- Outer half of the smooth fairing between a robot's upper arm and elbow; keeps fingers and cables out of the joint. Only handling loads; 60 a year.
- Datum: the elbow axis at z = 0; x outward from the arm's midline, y to the rear, z up.
- The other half ends at x = 15. Common skin: 84 mm round at z = 115; y −42 to 32 at z = 93; y −44 to 16 at z = 53.
- Above, the upper arm turns, its end face at z = 116. Its 64 mm nose reaches down to z = 106.
- Inside: a flange of 34 mm radius about x = 0, y = −4, cut flat at y −36 and 28, at z 96 to 104, and a block out to x = 33 at z 83 to 96.
- It sits on a plate with outer face x = 25 and neck y −20 to 14, which widens below z = 62. M3 screws come through the plate at y −13 and 5, z = 78.
- At full bend, 117° from straight, a 90 mm drum swings up in front. Its axis crosses the elbow axis, and its near end is 46 mm from it.

A skin that changes from a circle to a flattened oval, hollow above and solid below, suits powder printing in PA12. It needs no draft and no tool for 60 pieces.

The upper part is a wall round the flange and the block, 2.5 mm thick measured level and about 2.2 mm square to the sloping rear. Its top edge stops at z = 115, 1 mm under the turning arm. Below z = 82.5 the cover is solid, which gives the two threaded inserts material to grip. They are set from the plate's side, 4 mm long in holes 5 mm deep, so no screw shows outside.

The neck gets 0.4 mm of play front and rear. In the lowest 6 mm, from z = 64 to 58, the cover stays outside x = 25, because the plate widens there. A curved scoop lets the outer surface run out on the plate's face.

The front is hollowed to stay at least 1.2 mm clear of the drum at full bend. The seam edge stands at x = 15.3, so 0.3 mm remains between the halves. A 2.5 mm slit crosses the seam in front.

The part in build123d (millimetres):

```python
"""Elbow cover left. Here z = 0 lies 267 above the elbow axis: add 267 to get z from that axis."""

import math
from functools import cache
from typing import NamedTuple
from build123d import *

X, Y, Z = Vector(1, 0, 0), Vector(0, 1, 0), Vector(0, 0, 1)


class Holes(NamedTuple):
    """Like holes in one face: "plain", "counterbore", "countersink", "tap", "ream" or "seat"."""

    kind: str
    size: float  # the screw's thread, or the diameter of a plain hole, reamed hole or seat
    at: list  # middles of the mouths
    out: Vector  # the way the mouths look
    depth: float
    sink: float = 0  # how far a screw sits under the face, or the lead-in of a reamed hole
    blind: bool = False


def spot(axis, level, u, v):
    """The point at a level on an axis; u and v are the other two coordinates, in the order x, y, z."""
    return Vector(level, u, v) if axis.X else Vector(u, level, v) if axis.Y else Vector(u, v, level)


def about(width, middle=0):
    return middle - width / 2, middle + width / 2


def every(step, start=0):
    return [start + step * k for k in range(360 // step)]


UPPER_ARM = 267
RANGES = ((-80, 200), (-10, 190), (-90, 90), (-25, 115), (-90, 90), (-90, 90), (-90, 90))
OVERTRAVEL = 2  # from the controller's limit to the mechanical stop
ELBOW_STOP = RANGES[3][1] + OVERTRAVEL
ELBOW_FLANGE_Z = (-171, -163)
ELBOW_PLATE_X, ELBOW_R = (15, 25), 45
ELBOW_NECK_Y = (-20, 14)
ELBOW_PAD = (33, -14, 7, 13)  # foot on the plate's outer face: to x, from y, to y, length
FAIRING = [(-152, -42, 42, -42, 42, 2), (-162, -42, 42, -42, 39, 2), (-174, -41, 41, -42, 32, 2.1), (-188, -39, 40, -43, 24, 2.4),
           (-202, -37, 39, -43, 18, 2.8), (-214, -36, 39, -44, 16, 3), (-226, -36, 39, -44, 21, 3), (-236, -36, 39, -44, 31, 3)]
FAIRING_WALL = 2.5
OUTER_SCOOP = [(43, -183), (31, -195), (26, -211)]  # x, z
INNER_SCOOP = [(-44, -190), (-10, -205), (12, -235)]
COVER_END = -209
FAIRING_VENT = ((6, 30), (-ELBOW_R, 0), (-164.5, -162))  # a slit in the front, across the seam: x, y, z
COLLAR_ROOM = 1.5  # here its front is hollowed, so that the collar reaches full bend
COVER_SCREWS = Holes("counterbore", 3, [Vector(ELBOW_PLATE_X[0], y, -189) for y in (-13, 5)], -X, 10, 2)
INSERT_D, INSERT_LENGTH = 4, 4
COLLAR_D = 90


def plane(axis, level):
    """A sketch plane square to an axis, with the coordinates that spot() takes."""
    return Plane.YZ.offset(level) if axis.X else Plane.XZ.offset(-level) if axis.Y else Plane.XY.offset(level)


def pull(axis, span, mode=Mode.ADD):
    """Extrudes the open sketch, which lies at span[0], to span[1]."""
    extrude(amount=span[1] - span[0], dir=axis, mode=mode)


def block(xs, ys, zs, mode=Mode.ADD):
    with Locations(tuple(sum(span) / 2 for span in (xs, ys, zs))):
        Box(*(abs(span[1] - span[0]) for span in (xs, ys, zs)), mode=mode)


def rod(axis, diameter, span, centre=(0, 0), mode=Mode.ADD):
    with Locations(Plane(spot(axis, sum(span) / 2, *centre), z_dir=axis)):
        Cylinder(diameter / 2, abs(span[1] - span[0]), mode=mode)


def fairing_section(x0, x1, y0, y1, fullness, inset):
    def bulge(t):
        return (abs(math.cos(t)) ** fullness + abs(math.sin(t)) ** fullness) ** (-1 / fullness)

    a, b = (x1 - x0) / 2 - inset, (y1 - y0) / 2 - inset
    turns = [math.radians(angle) for angle in every(15, 90)]
    with BuildSketch() as shape:
        with BuildLine():
            points = [Vector((x0 + x1) / 2 + a * bulge(t) * math.cos(t), (y0 + y1) / 2 + b * bulge(t) * math.sin(t)) for t in turns]
            add(Edge.make_spline(points, periodic=True, parameters=list(range(len(points) + 1))))
        make_face()
    return shape.sketch


@cache
def fairing_body(inset):
    """The elbow link's skin, or with an inset the room inside it."""
    with BuildPart() as skin:
        for z, *sizes in FAIRING:
            with BuildSketch(plane(Z, z + (0.1 if inset else 0))):
                add(fairing_section(*sizes, inset))
        loft()
        for side, scoop in ((1, OUTER_SCOOP), (-1, INNER_SCOOP)):
            with BuildSketch(plane(Y, -ELBOW_R - 5)):
                with BuildLine():
                    arc = ThreePointArc(*((x - 0.8 * side * inset, z + 0.8 * inset) for x, z in scoop))
                    Polyline(arc @ 1, ((arc @ 1).X, -UPPER_ARM), (side * 50, -UPPER_ARM), (side * 50, (arc @ 0).Y), arc @ 0)
                make_face()
            pull(Y, about(2 * ELBOW_R + 10), Mode.SUBTRACT)
        with Locations(Pos(Z * -UPPER_ARM) * Rot(-ELBOW_STOP, 0, 0) * Pos(Z * (inset + 0.2 - 2 * ELBOW_R))):
            Cylinder(COLLAR_D / 2 + COLLAR_ROOM + inset, 2 * ELBOW_R, rotation=(0, 0, 90), mode=Mode.SUBTRACT)
    return skin.part


@cache
def make_elbow_cover_left():
    """The outer half of the fairing, which runs out on the plate's face."""
    face = ELBOW_PLATE_X[1]
    skin, hollow = fairing_body(0), fairing_body(FAIRING_WALL)
    with BuildPart() as room:
        add(hollow)
        split(bisect_by=plane(Z, ELBOW_FLANGE_Z[0] - ELBOW_PAD[3] - 0.5))
    with BuildPart() as cover:
        add(skin)
        add(room.part, mode=Mode.SUBTRACT)
        split(bisect_by=plane(X, ELBOW_PLATE_X[0] + 0.3))
        split(bisect_by=plane(Z, COVER_END))
        block((0, face), (ELBOW_NECK_Y[0] - 0.4, ELBOW_NECK_Y[1] + 0.4), (COVER_END, ELBOW_FLANGE_Z[0]), Mode.SUBTRACT)
        block((0, face), about(2 * ELBOW_R), (COVER_END, COVER_END + 6), Mode.SUBTRACT)
        block(*FAIRING_VENT, Mode.SUBTRACT)
        for p in COVER_SCREWS.at:
            rod(X, INSERT_D, (face, face + INSERT_LENGTH + 1), (p.Y, p.Z), Mode.SUBTRACT)
    return cover.part


result = make_elbow_cover_left()
```
